- Passes welding wire from a pair of feed rolls to the torch socket and feeds current into that socket.
- Datum: roll nip on the wire's axis; x forward, z up.
- Lower roll radius 15 mm, upper 11 mm, both touching the wire at x = 0.
- A wire guide, 4.02 mm outside and 45 mm long, must start at x = 10 and be held firmly.
- Torch socket: M20 × 1.5 stem, 12 mm long, seating at x = 75.
- Mounting plate: 14 mm to the left of the wire, looking forward, with clearance holes for M6 at (39, 10), (53, 10), (53, −10).
- Supply: a 95 mm² cable with an M8 lug, reached from the side away from the plate.
- Current: 350 A at 60% duty.
- Yearly need: 1,500. The whole drive is live and already insulated.

One block of C360 brass joins socket, guide and cable lug, so the current crosses no extra joint. Brass conducts well enough here and cuts clean threads. I mill it from solid because the outline is simple and most of the work is holes.

The block is 28 mm thick, which centres the wire between its faces, and 34 mm high. Round the M20 thread that leaves 4 mm at the sides and 7 mm above and below. The section there is 28 × 34 − 314 = 638 mm², so 350 A gives 0.55 A/mm².

The rear tapers to an 8 mm high nose at x = 19, clear of both rolls. A reamed 4 mm hole grips the guide along the wire's axis and leads into the socket thread. Three blind M6 threads face the plate. The M8 thread opens on the far side, 10 mm below the wire.

CAD program (OpenSCAD, mm):

```openscad
// Outlet block. x runs forward, y up and z from the plate's face toward the cable lug; the roll nip is at (-55, 326, 14).

$fn = 96;
eps = 0.01;

PITCH = [[6, 1], [8, 1.25], [20, 1.5]];
SPINE_Y = -10;
WIRE_Y = -24;
WIRE_Z = 326;

OUTLET_SCREWS = [[-16, WIRE_Z + 10], [-2, WIRE_Z + 10], [-2, WIRE_Z - 10]];
CURRENT_AT = [-14, WIRE_Z - 10];
LINER = [2, 4];
WIRE_LEVEL = SPINE_Y - WIRE_Y;
OUTLET_OUTLINE = [
    [-36, WIRE_Z - 4, 1],
    [-24, WIRE_Z - 17, 3],
    [20, WIRE_Z - 17, 2],
    [20, WIRE_Z + 17, 2],
    [-24, WIRE_Z + 17, 3],
    [-36, WIRE_Z + 4, 1]
];

function xy(c) = [c[0], c[1]];
function unit(v) = v / norm(v);

// The outline of a convex polygon with a radius at each corner (x, y, r).
module rounded(corners) {
    n = len(corners);
    hull()
        for (i = [0 : n - 1]) {
            p = xy(corners[i]);
            r = corners[i][2];
            back = unit(xy(corners[(i + n - 1) % n]) - p);
            ahead = unit(xy(corners[(i + 1) % n]) - p);
            inward = unit(back + ahead);
            half = acos(inward * ahead);
            translate(p + inward * r / sin(half))
                circle(r);
        }
}

// A tapped hole down from z = 0, with its core drilled two pitches deeper.
module tap(d, depth) {
    pitch = lookup(d, PITCH);
    translate([0, 0, -depth])
        cylinder(d = d, h = depth + eps);
    translate([0, 0, -depth - 2 * pitch])
        cylinder(d = d - pitch, h = 2 * pitch + eps);
}

difference() {
    linear_extrude(2 * WIRE_LEVEL)
        rounded(OUTLET_OUTLINE);

    // screws
    for (p = OUTLET_SCREWS)
        translate([p[0], p[1], 0])
            rotate([180, 0, 0])
                tap(6, 12);

    // welding current
    translate([CURRENT_AT[0], CURRENT_AT[1], 2 * WIRE_LEVEL])
        tap(8, 18);

    // torch plug
    translate([20, WIRE_Z, WIRE_LEVEL])
        rotate([0, 90, 0])
            tap(20, 15);

    // guide tube
    translate([-36 - eps, WIRE_Z, WIRE_LEVEL])
        rotate([0, 90, 0])
            cylinder(d = LINER[1], h = 38 + 2 * eps);
}
```
